The rear of a gripper's air cylinder needs a closure that also stops the piston. Heights are from the gripper's mounting face.

- Seat in the body: 52 mm bore, shoulder at 9.8. Above it the cylinder is 50 mm across, relieved to 51.1 up to 12.1.
- Held by a retaining ring lying from 2.5 to 4.5. Its lugs reach in to radius 20.8.
- The robot's spigot fills the bore up to 2.
- Piston: must stop with its flat underside at 12.32. Inside a 34.8 mm circle a 45° cone hangs 7.4 lower, ending 20 across.
- Air enters from the side through a 2.2 mm drilling at 11 and must reach the piston.
- Seal: O-ring 48 × 2.
- Loads: 1.5 kN outward from air at 0.7 MPa; 1.2 kN from the piston when it lands.
- A cap fitted upside down must be noticed at once.
- 600 a year.

Stopping the piston at 12.32 mm while its cone hangs far lower calls for a ring-shaped stop round a recess. The cap is turned from 6061-T6 in two chuckings and anodised.

The recess follows the cone, 0.3 mm below its end and 0.4 mm clear of its flank. That uses up almost the whole plate, so a rear boss 36 mm across and 1.8 mm high puts metal back: the floor is 1.9 mm thick. The boss fits inside the retaining ring's lugs and ends 0.7 mm above the spigot.

The stop is 43 mm across. Air from the side drilling can flow round it, and it is too wide to pass between the lugs, so the ring will not go in if the cap is turned over.

The rim is 5.1 mm high, which leaves 0.2 mm of end play for springing in the ring. Its groove is 48.8 mm across and squeezes the 2 mm O-ring by 20 percent.

The part in CadQuery (millimetres):

```python
"""Cap. Its origin is the middle of the face that bears on the retaining ring, 4.5 above the gripper's mounting face; Z points into the cylinder."""

from math import radians, tan
import cadquery as cq

STROKE = 6  # of each jaw
WEDGE_ANGLE = 52  # of the wedge by which the piston moves the jaws, from the jaw's path; keeps the rated grip up to a friction of 0.15, with 45 N of seal drag
SLOPE = tan(radians(WEDGE_ANGLE))
PISTON_STROKE = STROKE * SLOPE
EDGE = 0.4
MOUTH = 0.2  # chamfer on the edges of the rim
BORE_TOP = 32.5
SEAT_D, SEAT_TOP = 52, 9.8  # holds the cap; its mouth is the centring recess, 52 H8
RING_Z = 2.5
PISTON_H = 12.5
PISTON_Z = BORE_TOP - PISTON_H
SIDE_GAP, END_GAP = 0.5, 0.3  # the recess's floor is so much wider than the end of the piston's cone, and so far below it
CONE_D, CONE_H = 20, 7.4  # under the piston, at 45 degrees
RING_T = 2
CAP_PLAY, CAP_END_PLAY = 0.1, 0.2  # the end play lets the retaining ring in
CAP_Z = RING_Z + RING_T
CAP_H = SEAT_TOP - CAP_Z - CAP_END_PLAY
CAP_GROOVE_D, CAP_GROOVE_W, CAP_GROOVE_Z = 48.8, 2.7, 1.5
CAP_STOP_D = 43  # too wide for the retaining ring's lugs, so that the cap can't be fitted turned over
CAP_STOP_H = PISTON_Z - PISTON_STROKE - CAP_Z
CAP_RECESS_D, CAP_RECESS_DEPTH = CONE_D + SIDE_GAP, CONE_H + END_GAP  # room for the piston's cone
CAP_BOSS_D, CAP_BOSS_H = 36, 1.8


def cap_outside():
    """Radius and height of the cap's outside, from its rear boss up to the piston's stop; the groove comes later."""
    r = (SEAT_D - CAP_PLAY) / 2
    return [(CAP_BOSS_D / 2 - EDGE, -CAP_BOSS_H), (CAP_BOSS_D / 2, EDGE - CAP_BOSS_H), (CAP_BOSS_D / 2, 0), (r - MOUTH, 0), (r, MOUTH),
            (r, CAP_H - MOUTH), (r - MOUTH, CAP_H), (CAP_STOP_D / 2, CAP_H), (CAP_STOP_D / 2, CAP_STOP_H - EDGE), (CAP_STOP_D / 2 - EDGE, CAP_STOP_H)]


def cap_inside():
    """Radius and height of the recess for the piston's cone, from the stop down."""
    return [(CAP_RECESS_D / 2 + CAP_RECESS_DEPTH, CAP_STOP_H), (CAP_RECESS_D / 2, CAP_STOP_H - CAP_RECESS_DEPTH)]


groove = (
    cq.Workplane("XY", origin=(0, 0, CAP_GROOVE_Z))
    .circle(SEAT_D / 2)
    .circle(CAP_GROOVE_D / 2)
    .extrude(CAP_GROOVE_W)
)

cap = (
    cq.Workplane("XZ")
    .polyline([(0, -CAP_BOSS_H), *cap_outside(), *cap_inside(), (0, CAP_STOP_H - CAP_RECESS_DEPTH)])
    .close()
    .revolve(360, (0, 0), (0, 1))
    .cut(groove)
)

result = cap
```
